- Spins in a drone's lift motor, holds the rotor's bell down against the propeller's pull, and centres the propeller.
- Datum: the bell's top face, measured downward.
- Bell: bore 4.99 mm, from 0 to 5.5 mm.
- Bearings, 5 mm bore, 4 mm wide: from 5.5 and from 20.5 mm. A 0.5 mm shim under the lower one ends at 25 mm, and a retaining clip for a 4 mm groove, 0.7 mm thick, follows.
- A circuit board begins at 28 mm.
- Propeller hub above the bell: bore 8.03 mm, 4.5 mm deep.
- Loads: 35 N upward, 5,600 rpm. The drive torque passes from bell to hub by screws, not through this part.
- Outdoor damp.
- Yearly need: 12,000.

The propeller pulls the bell upward, so the shaft gets a head above it: 8 mm across and 3 mm high. The bell pushes on the head, and the clip passes the pull to the lower bearing. On the 4 mm groove, 35 N is under 3 MPa. The same head fits the hub's bore and centres the propeller, so no separate spigot is needed.

Turned from 8 mm bar, over half the steel would become chips. At 12,000 a year I cold head the blank from wire, then turn only the ends and two grooves. The lower one is 0.8 mm wide for the 0.7 mm clip.

The stem is 5 mm and 27 mm long, which stops 1 mm short of the board. Stainless 420 resists damp and can be hardened, here to about 50 HRC. Grinding then gives the bearings a push fit and the bell a light press. The head's rim is ground too, true to the stem, as heading alone can't hold the hub's 0.03 mm of play. Both ends have 0.3 mm chamfers for assembly.

Neither heading nor grinding can leave a sharp corner under the head. The bell's bore has no chamfer, so a radius there would hold the head off the bell, and over 0.1 mm of it would keep the clip out of its groove. So the stem has a relief groove right under the head, 0.5 mm wide and 0.2 mm deep, turned along with the clip's. That leaves the bell 5 mm of stem to grip.

The model, in CadQuery:

```python
"""Motor shaft. z points up, and z = 0 lies 22.5 mm below the bell's top face."""

import cadquery as cq

MOTOR_H = 22.5
PILOT_L = 2
SHAFT_D = 5
SHAFT_HEAD_D, SHAFT_HEAD_H = 8, 3  # the head holds the bell down against the thrust and centres the propeller
SHAFT_FOOT, SHIM_T, CLIP_D, CLIP_T = -4.5, 0.5, 4, 0.7
RELIEF_W, RELIEF_DEPTH = 0.5, 0.2  # under the head, so that no radius holds it off the bell


def ring(outer_d, inner_d, start, end):
    return (
        cq.Workplane("XY")
        .workplane(offset=start)
        .circle(outer_d / 2)
        .circle(inner_d / 2)
        .extrude(end - start)
    )


groove = -PILOT_L - SHIM_T
head = cq.Workplane("XY").workplane(offset=MOTOR_H).circle(SHAFT_HEAD_D / 2).extrude(SHAFT_HEAD_H)
shaft = (
    cq.Workplane("XY")
    .workplane(offset=SHAFT_FOOT)
    .circle(SHAFT_D / 2)
    .extrude(MOTOR_H - SHAFT_FOOT)
    .union(head)
    .faces("<Z or >Z")
    .edges()
    .chamfer(0.3)
    .cut(ring(2 * SHAFT_D, CLIP_D, groove - CLIP_T - 0.1, groove))
    .cut(ring(2 * SHAFT_D, SHAFT_D - 2 * RELIEF_DEPTH, MOTOR_H - RELIEF_W, MOTOR_H))
)

result = shaft
```
